Each robot arm we ship needs a plate for its type, serial number and ratings, readable for the arm's whole life in a workshop with coolant about. It goes on a flat side face of the arm's cast foot. That face is 22 mm high. It runs the full width of the foot up to 13 mm above the floor; above that its ends slant inward, from 51 mm either side of the middle to 39 mm at the top edge. The casting has two M2.5 threads, 39 mm either side of the middle and 11 mm up. The plate mustn't overhang the face anywhere. It carries no load. We build 300 arms a year.

The plate only has to lie flat and stay legible, so 0.8 mm aluminium 5052 is enough. It is cut by laser, which needs no tool at 300 a year, then tumbled to take off the burr.

Neither cutting nor tumbling puts the type, serial number and ratings on the plate, and blank it would miss its only purpose. So they are engraved by laser after tumbling, about 0.1 mm deep, so that neither coolant nor a cloth takes them off; 0.7 mm of metal stays beneath. There are three lines between the screw heads, in letters 3 mm high and with 1.5 mm between lines: the type, the serial number, and "48 V DC, 400 W, load 12 kg, IP54". They take 12 mm of the plate's 16 mm height. The heads are 4.7 mm across and leave 73 mm between them; the ratings, 32 characters of about 2.2 mm, take 70 mm. Without the word "load", the 12 kg could be taken for the arm's own weight. The serial number differs on every plate, so the text goes to the engraver as a list with each batch, and the program draws only the metal that all plates share.

The outline follows the face. It is 16 mm high, which leaves 3 mm above and below, 108 mm long at the bottom and 84 mm at the top. With slanted ends the upper corners stay about 1 mm inside the casting's edge; a rectangle 108 mm long would overhang there. The corners are rounded by 1 mm below and 2 mm above, so they don't catch a cloth.

Two 2.9 mm holes, 78 mm apart, give the M2.5 screws 0.4 mm of play for the casting's threads.

The part in build123d (millimetres):

```python
"""Name plate. Its origin is on its back, midway between the screw holes and 11 mm above the floor; y points up, z away from the casting."""

from collections import namedtuple
from math import cos, radians, sin, tan
from build123d import *

DRAFT = 1.1
FOOT_W = 204
FOOT_H = 22
PITCH = {2: 0.4, 2.5: 0.45, 3: 0.5, 4: 0.7, 5: 0.8, 6: 1, 8: 1.25, 10: 1.5}
CLEAR = {2: 2.4, 2.5: 2.9, 3: 3.4, 4: 4.5, 5: 5.5, 6: 6.6, 8: 9, 10: 11}


def polar(r, angle, centre=(0, 0)):
    return centre[0] + r * cos(radians(angle)), centre[1] + r * sin(radians(angle))


def circle_of(pcd, count, start=0):
    return [polar(pcd / 2, start + 360 * k / count) for k in range(count)]


def slope(angle):
    return tan(radians(angle))


Holes = namedtuple("Holes", "plane points d depth thread pitch sink sink_depth ream", defaults=(0, 0, 0, 0, False))
DOWN = (Align.CENTER, Align.CENTER, Align.MAX)


def above(z):
    return Plane.XY.offset(z)


def tapped(plane, points, m, thread, depth=None, pitch=None):
    pitch = pitch or PITCH[m]
    return Holes(plane, points, m, depth or thread + 3 * pitch, thread, pitch)


def drill(*groups):
    """Cuts groups of holes into the part in hand."""
    for g in groups:
        with Locations(g.plane), Locations(*g.points):
            Cylinder(g.d / 2, g.thread or g.depth, align=DOWN, mode=Mode.SUBTRACT)
            if g.depth > g.thread > 0:
                Cylinder((g.d - g.pitch) / 2, g.depth, align=DOWN, mode=Mode.SUBTRACT)
            if g.sink:
                Cylinder(g.sink / 2, g.sink_depth, align=DOWN, mode=Mode.SUBTRACT)


def rounded(points):
    """A closed outline through (x, y, corner radius)."""
    with BuildSketch() as outline:
        with BuildLine():
            Polyline([p[:2] for p in points], close=True)
        make_face()
        for x, y, r in points:
            if r:
                fillet(outline.vertices().sort_by_distance((x, y, 0))[0], r)
    return outline.sketch


NAME_PLATE = Plane((FOOT_H / 2 * slope(2 * DRAFT) - FOOT_W / 2, 0, FOOT_H / 2), (0, -1, 0), (-1, 0, slope(2 * DRAFT)))
NAME_PLATE_T, NAME_HOLES = 0.8, tapped(NAME_PLATE, circle_of(78, 2), 2.5, 6)

# After tumbling, a laser engraves type, serial number and ratings on the front, 0.1 mm deep, from a list: the text differs on every plate
with BuildPart() as plate:
    extrude(rounded([(-54, -8, 1), (54, -8, 1), (42, 8, 2), (-42, 8, 2)]), NAME_PLATE_T)
    drill(Holes(above(NAME_PLATE_T), NAME_HOLES.points, CLEAR[2.5], NAME_PLATE_T))

result = plate.part
```
